- Closes the underside of a tracked mower's nose and carries its front bumper. 500 a year.
- Datum: x from the centre line, y rearward, z up from the ground; mm.
- Front cross tube: 38.1 square, y −464 to −426, underside z 223.
- Side plates: inner faces x ±337.7, from y −464 rearward.
- Front grille: back face y −551.5; M6 screws at z 235, x 0 and ±197.
- Bumper feet stand at z 223 on M8 studs at x ±205 and ±250, y −510. An exhaust duct stands beside them on M5 studs at x −153 and −17, y −528 and −482.
- Corner panels: at this level their inner faces pass (316, −552) and (338, −540).
- Load: 3,320 N rearward on the bumper, as high as z 357, when the tracks push against a trunk at peak torque.
- Mud, wet grass, stones from below.

The bumper, the duct and the grille need one flat seat and one upright face, so a single folded plate does it: S235, 4.76 mm, laser-cut. Pushed straight back, it sees only 3,320 / (675 × 4.76) = 1 MPa. A push high on the bumper also bends it ahead of the cross tube; that is to be tested.

The top face lies at z 223, against the underside of the cross tube, and runs 27 mm beneath it for welding. The side edges meet the side plates over the same 27 mm.

At the front a 510 mm wide lip turns up to z 246 to back the grille. Its three 8 mm holes take the collars of M6 weld nuts. They are drilled after folding, because their edges lie only about 3 mm above the bend. The front corners are cut off from (316, −551.5) to (337.7, −528) to stay inside the corner panels. The feet need no holes, since their studs are welded on top.

CAD program (CadQuery, mm):

```python
"""Nose floor."""

import math
import cadquery as cq

SKIN = 1.52
PLATE = 4.76
TUBE = 38.1
WELD_HOLE = {5: 7, 6: 8, 8: 10.5}  # for the collars of DIN 929 weld nuts
BODY_X = 344
PLATE_X = BODY_X - SKIN  # outer face of a side plate
INNER_X = PLATE_X - PLATE
FRAME_Z = 242
FRAME_Y = (-464, 400)
FRAME_LOW = FRAME_Z - TUBE / 2
GUARD_Y = -551
GRILLE_LOW_SCREWS = [(0, 235), (197, 235), (-197, 235)]  # into the nose floor
GRILLE_Y = GUARD_Y - 0.5
NOSE_LIP_Z = 246


def whole(*left):
    """The corners of a symmetric facet from those on its left side."""
    return [*left, *[(-x, y) for x, y in reversed(left)]]


def make_nose_floor():
    z = FRAME_LOW - PLATE
    lip_x = 255
    relief_x = lip_x + 1.5 * PLATE
    back_y = FRAME_Y[0] + TUBE / 2 + 8

    # centre of the bend, with inside radius PLATE
    bend_y, bend_z = GRILLE_Y + 2 * PLATE, z + 2 * PLATE
    outer = 2 * PLATE * math.sqrt(0.5)
    inner = PLATE * math.sqrt(0.5)

    floor = (
        cq.Workplane("XY", origin=(0, 0, z))
        .polyline(
            whole(
                (relief_x, bend_y),
                (relief_x, GRILLE_Y),
                (316, GRILLE_Y),
                (INNER_X, -528),
                (INNER_X, back_y),
            )
        )
        .close()
        .extrude(PLATE)
    )
    lip = (
        cq.Workplane("YZ")
        .moveTo(bend_y, z)
        .threePointArc((bend_y - outer, bend_z - outer), (GRILLE_Y, bend_z))
        .lineTo(GRILLE_Y, NOSE_LIP_Z)
        .lineTo(GRILLE_Y + PLATE, NOSE_LIP_Z)
        .lineTo(GRILLE_Y + PLATE, bend_z)
        .threePointArc((bend_y - inner, bend_z - inner), (bend_y, z + PLATE))
        .close()
        .extrude(lip_x, both=True)
    )
    holes = (
        cq.Workplane("XZ", origin=(0, GRILLE_Y, 0))
        .pushPoints(GRILLE_LOW_SCREWS)
        .circle(WELD_HOLE[6] / 2)
        .extrude(6, both=True)
    )
    return floor.union(lip).cut(holes)


result = make_nose_floor()
```
